A motor driver board in an open-sided robot needs shelter from dust and splashes. Datum: the board's centre, on the floor's top face; x runs along the board.

- The board is 128 x 78 mm, 8 mm above the floor at its top. Its leads rise from plugs and leave toward -y, about 46 mm up.
- They lie in a foam block 92 wide, 54 high and 8 thick, glued to the floor with its middle at y = -47. The cover must close round this block.
- The leads are already plugged in when the cover goes on, from above.
- The floor has M4 threads at x = ±73.5, y = ±41.5.
- Room: x = ±87, y up to 56, height 68 mm.
- It must come off for service with one hand tool.
- 20 a year.

Since the leads are in place first, the cover must drop over them: a box open below, with a notch in one wall that straddles the foam. The notch is 91 x 53 mm, 1 mm under the foam each way, so that it squeezes the block. Its lower edges have a lead-in of only 0.3 mm. The notch is thus 91.6 mm wide at the floor, and presses the 92 mm foam by 0.2 mm a side even there; the soft foam gives that much as the cover goes on. A 2 mm lead-in would guide it better, but would widen the notch to 95 mm at the floor and leave a gap 1.5 mm wide and 1.5 mm high at each side, where splashes can creep in.

The box is 160 x 96 x 64 mm with 2 mm walls. Four 10 mm posts run from roof to floor round the screws, so tightening presses on the posts and not on the roof. They merge into the corners, outside the board. M4 screws go in from above.

Twenty a year are too few for a mould. Printed in PA12 powder, posts and notch need no tooling, and loose powder leaves by the open underside. The powder carries the part at any angle, so walls and posts need no flat base to grow from. It is printed tilted, since a wide, thin roof laid level in the bed tends to curl.

CAD program (build123d, mm):

```python
"""Driver hood."""

from build123d import *

CLEAR = {3: 3.4, 4: 4.5, 5: 5.5, 6: 6.6, 8: 9}   # clearance holes
DRIVER_HOOD = (160, 96)
HOOD_H = 64
HOOD_WALL = 2
HOOD_R = 6
HOOD_BOSS_D = 10
HOOD_SCREW_IN = 6.5
COMB_L, COMB_H, COMB_T, COMB_SQUEEZE = 92, 54, 8, 1   # foam that shuts a hood's notch round the leads
UP = (Align.CENTER, Align.CENTER, Align.MIN)


def grid(pitches, at=(0, 0)):
    return [(at[0] + x * pitches[0] / 2, at[1] + y * pitches[1] / 2) for x in (-1, 1) for y in (-1, 1)]


def hood_screws(size, at=(0, 0)):
    return grid([side - 2 * HOOD_SCREW_IN for side in size], at)


size = DRIVER_HOOD
walls = [-1]

with BuildPart() as hood:
    with BuildSketch():
        RectangleRounded(*size, HOOD_R)
    extrude(amount=HOOD_H)
    chamfer(hood.edges().group_by(Axis.Z)[-1], 1.5)
    with BuildSketch():
        RectangleRounded(size[0] - 2 * HOOD_WALL, size[1] - 2 * HOOD_WALL, HOOD_R - HOOD_WALL)
    extrude(amount=HOOD_H - HOOD_WALL, mode=Mode.SUBTRACT)
    with Locations(*hood_screws(size)):
        Cylinder(HOOD_BOSS_D / 2, HOOD_H - HOOD_WALL, align=UP)
        Cylinder(CLEAR[4] / 2, HOOD_H, align=UP, mode=Mode.SUBTRACT)
    with Locations(*[(0, wall * size[1] / 2, 0) for wall in walls]):
        Box(COMB_L - COMB_SQUEEZE, COMB_T, COMB_H - COMB_SQUEEZE, align=UP, mode=Mode.SUBTRACT)
    chamfer([e for e in hood.edges().filter_by(Axis.Y).group_by(Axis.Z)[0] if abs(e.center().X) < COMB_L / 2], 0.3)   # lead-in, still narrower than the foam at the floor

result = hood.part
```
